- Foot on the wall or deck of a lander's bay, to which two insulating strips are screwed. The strips hold an equipment panel between them.
- The wall is 5 mm aluminium with two clearance holes for M6, 64 mm apart. Screws come from outside.
- The strips lie on both faces of the panel, which is 53 mm thick and centred on the M6 screws. Each is 120 mm wide and takes two M5 screws, 90 mm apart and 15 mm from the wall.
- The panel's edge is 44 mm from the wall. At least 18 mm of that must stay empty, because the panel is warm and the wall is cold.
- Load: 1.3 kN from each strip, along the wall or square to it.
- Must come off again for service.
- 12 a year.

The strips must lie flat on panel and foot alike, so one size matters most: 53 mm across, the same as the panel. A plain block milled from 6061 bar gives that directly. A folded bracket would need its two faces set parallel, and would have thin metal for the threads.

It is 120 mm long, to back the strips over their full width, and 24 mm high, which leaves 20 mm of empty space to the panel.

Four M5 threads enter from the two faces and two M6 threads from the wall side, all 14 mm deep. The M6 drill ends about 7 mm short of the far side. The M6 holes lie 13 mm inside the M5 holes along the block, so they don't meet.

Along the wall, two strips bring 2.6 kN, or 1.3 kN on each M6 screw: 65 MPa in shear even if friction did nothing.

The model, in CadQuery:

```python
"""Cleat block."""

import math
import cadquery as cq

PITCH = {2: 0.4, 2.5: 0.45, 3: 0.5, 4: 0.7, 5: 0.8, 6: 1.0, 8: 1.25, 10: 1.5, 12: 1.75, 16: 2.0}
PANEL_SKIN = 1.5
PANEL_CORE = 50
PANEL_T = PANEL_CORE + 2 * PANEL_SKIN
PANEL_CLEAT_W = 120
PANEL_CLEAT_PITCH = 90
PANEL_CLEAT_ROWS = (15, 68)
CLEAT_BLOCK_H, CLEAT_BLOCK_PITCH = 24, 64


def tan(degrees):
    return math.tan(math.radians(degrees))


def tapped(d, depth):
    """A blind tapped hole down from z = 0, drilled two pitches deeper."""
    core, end = (d - PITCH[d]) / 2, depth + 2 * PITCH[d]
    return (
        cq.Workplane("XZ")
        .polyline([(0, 0), (0, -end - core / tan(70)), (core, -end), (core, -depth), (d / 2, -depth), (d / 2, 0)])
        .close()
        .revolve(360, (0, 0, 0), (0, 1, 0))
    )


BLOCK_HOLES, CLEAT_HOLES = ([side * pitch / 2 for side in (-1, 1)] for pitch in (CLEAT_BLOCK_PITCH, PANEL_CLEAT_PITCH))
BLOCK_TAP = 14

block = cq.Workplane("XY").box(PANEL_CLEAT_W, CLEAT_BLOCK_H, PANEL_T, centered=(True, False, True))

# M5 from both panel faces
for x in CLEAT_HOLES:
    hole = tapped(5, BLOCK_TAP).translate((x, PANEL_CLEAT_ROWS[0], PANEL_T / 2))
    block = block.cut(hole).cut(hole.mirror("XY"))

# M6 from the underside, y = 0
for x in BLOCK_HOLES:
    hole = tapped(6, BLOCK_TAP).rotate((0, 0, 0), (1, 0, 0), 90).translate((x, 0, 0))
    block = block.cut(hole)

result = block
```
